Stationary body of a small air vane motor, 35,000 rpm free, in which four laminate vanes sweep the bore. Datum: the front face and the axis of the barrel. Angles run clockwise, seen from behind, from the line where the rotor seals; the rotor turns the same way.

- Barrel bore 25 mm; end plates 35 mm apart clamp the part.
- Rotor 16.12 mm across, on the barrel axis. The vanes can stand out 2.9 mm. Sealing gap 0.04 mm.
- Supply air, 6.3 bar, arrives at the rear face from 20 to 58 degrees, from radius 8.5 outward.
- Exhaust goes to a groove in the barrel, 15.5 to 31.5 mm from the datum. It should open near 220 degrees, so that the air expands first.
- Both end plates are to be clocked by 1.2 × 6 mm spring pins, half their length in each piece.
- Oiled air; years of vane rubbing.
- 500 pieces a year.

The vanes' reach sets the geometry. A 19 mm bore set 1.4 mm off the axis leaves 8.10 - 8.06 = 0.04 mm at the sealing line and 2.84 mm opposite. The wall is 4.4 mm at the seal and 1.6 mm opposite.

The supply opening lies almost wholly over the wall, so a scallop, 4 mm wide and 10 mm long, leads the air from the rear face into the bore. Outside it 12.49 - 11.6 = 0.9 mm of wall stays, the thinnest of the part; 6.3 bar across its 6.4 mm span bends it with only about 25 MPa. Three slots, each 3 mm wide and 6 mm apart, open the bore from 220 to 308 degrees, inside the barrel's groove. Slots leave bars of bore between them that carry the vanes across, which one wide window wouldn't.

The pin holes are 4 mm deep, at 15 degrees before the sealing line, in the thick wall. About 1.5 mm of steel stays on either side.

Vane tips pass at up to 40 m/s, so it is 100Cr6, turned solid, milled, hardened and ground all over. The outside is 24.98 mm, to slide into the barrel.

The model, in CadQuery:

```python
"""Cylinder."""

from math import cos, radians, sin, tan
import cadquery as cq

GALLERY_Z = 106.5
GALLERY_L = 16
MOTOR_D = 25
MOTOR_Z = 81.5
PLATE_L = 9.5
CYLINDER_BORE, CYLINDER_L, OFFSET = 19, 35, 1.4
MOTOR_SLIP = 0.02
CYLINDER_Z = MOTOR_Z + PLATE_L
SCALLOP_R, SCALLOP_W, SCALLOP_L, SCALLOP_ARC = 9.6, 4, 10, (32, 46)
EXHAUST_W, EXHAUST_X, EXHAUST_PITCH, EXHAUSTS = 3, -6.8, 6, 3
MOTOR_PIN, MOTOR_PIN_R, MOTOR_PIN_AT = (1.2, 6), 10.4, -15  # they clock the plates; their centres lie over 1.5 d from every hardened edge


def drill_point(d, angle=140):
    return d / 2 / tan(radians(angle / 2))


def clock(r, angle):
    """A point of the motor, clockwise from its sealing line."""
    return r * sin(radians(angle)), r * cos(radians(angle))


def blind_hole(d, depth, angle=140):
    """A drilled hole from z = 0 toward -z, with the drill's point."""
    return (
        cq.Workplane("XZ")
        .polyline([(0, 0), (d / 2, 0), (d / 2, -depth), (0, -depth - drill_point(d, angle))])
        .close()
        .revolve(360, (0, 0, 0), (0, 1, 0))
    )


def arc_slot(workplane, r, arc, width):
    start, end = arc
    middle = (start + end) / 2
    inner, outer = r - width / 2, r + width / 2
    return (
        workplane.moveTo(*clock(inner, start))
        .threePointArc(clock(inner, middle), clock(inner, end))
        .tangentArcPoint(clock(outer, end), relative=False)
        .threePointArc(clock(outer, middle), clock(outer, start))
        .tangentArcPoint(clock(inner, start), relative=False)
        .close()
    )


MOTOR_PIN_XY = clock(MOTOR_PIN_R, MOTOR_PIN_AT)
EXHAUST_AT = [GALLERY_Z + GALLERY_L / 2 - CYLINDER_Z + (k - (EXHAUSTS - 1) / 2) * EXHAUST_PITCH for k in range(EXHAUSTS)]
MOTOR_PIN_HOLE_L = MOTOR_PIN[1] / 2 + 1

bore = cq.Workplane("XY").center(0, -OFFSET).circle(CYLINDER_BORE / 2).extrude(CYLINDER_L)
scallop = arc_slot(cq.Workplane("XY", origin=(0, 0, CYLINDER_L)), SCALLOP_R, SCALLOP_ARC, SCALLOP_W).extrude(-SCALLOP_L)
exhausts = (
    cq.Workplane("XY")
    .pushPoints([(EXHAUST_X - MOTOR_D / 2, 0, z) for z in EXHAUST_AT])
    .box(MOTOR_D, MOTOR_D, EXHAUST_W)
)
pin_hole = blind_hole(MOTOR_PIN[0], MOTOR_PIN_HOLE_L)

result = (
    cq.Workplane("XY")
    .circle((MOTOR_D - MOTOR_SLIP) / 2)
    .extrude(CYLINDER_L)
    .edges("%CIRCLE")
    .chamfer(0.3)
    .cut(bore)
    .cut(scallop)
    .cut(exhausts)
    .cut(pin_hole.translate((*MOTOR_PIN_XY, CYLINDER_L)))
    .cut(pin_hole.mirror("XY").translate((*MOTOR_PIN_XY, 0)))
)
```
